A tray carries a code of three marks, 8.5 mm apart, which three reflection sensors read through an opening in a steel skirt. Your part holds their board and shields them from stray light.

Datum: the middle between two 2.6 mm holes in the skirt, 8 mm apart, on the skirt's back face; y points down. The skirt is 1.21 mm thick. Its opening runs from x = −15.7 to 22 and lies above y = −8.2; above y = −19.7 the next sheet begins. The sensors look forward at y = −14.5.

The board is 30 mm wide, from y = −19 to 6, and 1 mm thick, with 2.1 mm holes at x = ±11.5, y = −6.5. Its front face is 2.9 mm behind the skirt. The part carries only the board. Air is that of a laboratory; drips of acetonitrile can occur. 8,000 a year, fitted without loose fasteners.

The part must be black, light and quick to fix. I mould it in black PBT without glass, because it withstands drips of acetonitrile and its studs can be heat-staked: two of 2.5 mm over the skirt, two of 2 mm over the board. That needs no screws. ABS is easier to stake, but acetonitrile attacks it, so a drip could craze the housing, and crack the staked heads that alone hold it. The cost is that PBT melts within a narrow range, near 225 °C, so the staking tool's heat must be held closely. It also shrinks more than ABS, by nearly 2%, for which the mould is cut.

The front fills most of the opening and ends flush with the skirt, 1.21 mm proud of its back face, so the tray meets no edge of it. Only the two heads staked over the skirt stand out, by 0.4 mm, and the tray must pass clear of them. Three windows, 3.6 × 3 mm, stand before the sensors; the black bars between them keep each sensor's light to its own mark.

Behind, a shallow box 2.9 mm deep spaces the board from the skirt, with its floor recessed for the parts on the board. A side ear reaches behind the wider end of the opening.

CAD program (build123d, mm):

```python
"""Sensor housing, of black PBT without glass: acetonitrile would crack the staked heads of ABS."""

import math
from build123d import *

SHEET = 1.21
BEND = 1.6
KNEE = BEND + SHEET  # outside radius of a bend
STAKE_PLAY = 0.1  # of a stud in its hole, before it is staked
FLOOR = 159
TRAY_PEG_Y = 170
TRAY_PEG_D = 2.6
TRAY_PEG_PITCH = 8
TRAY_HALF, TRAY_EAR, TRAY_DEPTH = 15, 6, 2.9
TRAY_EYE_Y, TRAY_EYE_PITCH = -14.5, 8.5  # from the pegs
TRAY_TOP, TRAY_BOTTOM = -19, 6
TRAY_BOARD_PEGS, TRAY_STUD = ((-11.5, -6.5), (11.5, -6.5)), (2, 3.2, 0.5)  # stud, its head, the head's height
TRAY_PEG = (TRAY_PEG_D - STAKE_PLAY, 3.4, 0.4)
THIN_BOARD = 1.0
CUT = Mode.SUBTRACT


def at_z(z):
    return Plane.XY.offset(z)


def patch(u0, u1, v0, v1, r=0, mode=Mode.ADD):
    """A rectangle between limits."""
    with Locations(((u0 + u1) / 2, (v0 + v1) / 2)):
        if r:
            RectangleRounded(abs(u1 - u0), abs(v1 - v0), r, mode=mode)
        else:
            Rectangle(abs(u1 - u0), abs(v1 - v0), mode=mode)


def pins(plane, places, d, length, draft=0, mode=Mode.ADD):
    """Round bosses or holes from a plane; draft narrows them away from it."""
    end = d / 2 - abs(length) * math.tan(math.radians(draft))
    for place in places:
        seat = Plane(plane.from_local_coords(place), plane.x_dir, plane.z_dir * math.copysign(1, length))
        add(Solid.make_cone(d / 2, end, abs(length), seat) if draft else Solid.make_cylinder(d / 2, abs(length), seat), mode=mode)


def studs(plane, places, stud, way, staked):
    """The ends of studs beyond a plane: the heads as heat-staked, or the same plastic as moulded."""
    d, head, high = stud
    pins(plane, places, *((head, way * high) if staked else (d, way * high * (head / d) ** 2)))


staked = True

lip = FLOOR + KNEE - TRAY_PEG_Y - 0.2
eyes = [(k * TRAY_EYE_PITCH, TRAY_EYE_Y) for k in (-1, 0, 1)]
with BuildPart() as housing:
    with BuildSketch():
        patch(-TRAY_HALF, TRAY_HALF, TRAY_TOP, TRAY_BOTTOM, 0.8)
        patch(0, TRAY_HALF + TRAY_EAR - 2, TRAY_TOP + 2.5, lip, 0.8)
    extrude(amount=-TRAY_DEPTH)
    with BuildSketch():
        patch(-TRAY_HALF, TRAY_HALF, TRAY_TOP, lip, 0.8)
    extrude(amount=SHEET)
    with BuildSketch(at_z(-1.3)):  # room for the board's parts
        patch(1.3 - TRAY_HALF, TRAY_HALF - 1.3, lip + 4.5, TRAY_BOTTOM - 1.3, 0.8)
        patch(-8.5, 8.5, lip + 0.5, 0, 0.8)
    extrude(amount=-TRAY_DEPTH, mode=CUT)
    with BuildSketch(at_z(-0.2)):
        patch(1.3 - TRAY_HALF, TRAY_HALF - 1.3, TRAY_TOP + 1.3, lip - 1.3, 0.8)
    extrude(amount=-TRAY_DEPTH, mode=CUT)
    with BuildSketch(at_z(-0.2)):
        with Locations(*eyes):
            RectangleRounded(3.6, 3, 0.5)
    extrude(amount=2, mode=CUT)
    pegs, behind = [(s * TRAY_PEG_PITCH / 2, 0) for s in (-1, 1)], at_z(-TRAY_DEPTH - THIN_BOARD)
    pins(Plane.XY, pegs, TRAY_PEG[0], SHEET)
    studs(at_z(SHEET), pegs, TRAY_PEG, 1, staked)
    pins(behind, TRAY_BOARD_PEGS, TRAY_STUD[0], THIN_BOARD)
    studs(behind, TRAY_BOARD_PEGS, TRAY_STUD, -1, staked)

result = housing.part
```
